A guard rail runs along each side of a tracked robot, outside the belt. Three posts hold each rail off the hull.

With the hull's outer face as datum:
- The rail's inner face is at 90 mm. The rail is 12 mm thick.
- On each post's axis the rail has a 9 mm hole and the hull an M8 thread.
- Four people may lift the 75 kg robot by its rails. That puts 123 N on each post, crosswise, at 96 mm.
- On two of the three posts, the end of a rocking wheel frame comes to rest between 2 and 10 mm. It can be cut to suit the post.
- Wheels pass 12 mm from the post's axis.

Mud and rain are normal. The yearly need is 180.

One long M8 screw can run from the rail's hole to the hull's thread, so the post can be a plain tube clamped by it. It needs no thread or flange. It is sawn from bright 14 mm bar, faced to 90 mm and drilled 8.5 mm from both ends, because the hole is more than ten times as long as it is wide. The bar's own surface serves as the outside, and it is round where the wheel frame touches it.

Lifting bends the joint at the hull by 123 N × 96 mm = 11.8 N m. With 0.5 mm chamfers, the end face is a ring from 9.5 to 13 mm across. Bending puts 77 MPa on its edge. A screw tightened to 8 kN presses the ring with 129 MPa, so the joint doesn't gape.

Together that is about 206 MPa. 7075-T6 takes more than twice as much, which leaves room for knocks. At 7 mm radius the post stays well inside the 12 mm that the wheels leave.

CAD program (CadQuery, mm):

```python
"""Rail post."""

import cadquery as cq

LEAD_IN = 0.5
HULL_HALF = 150
POST_D = 14
RAIL_X = 240

diameter = POST_D
bore = 8.5
length = RAIL_X - HULL_HALF

tube = (
    cq.Workplane("XY")
    .circle(diameter / 2)
    .circle(bore / 2)
    .extrude(length)
    .faces("<Z or >Z")
    .edges()
    .chamfer(LEAD_IN)
)

result = tube
```
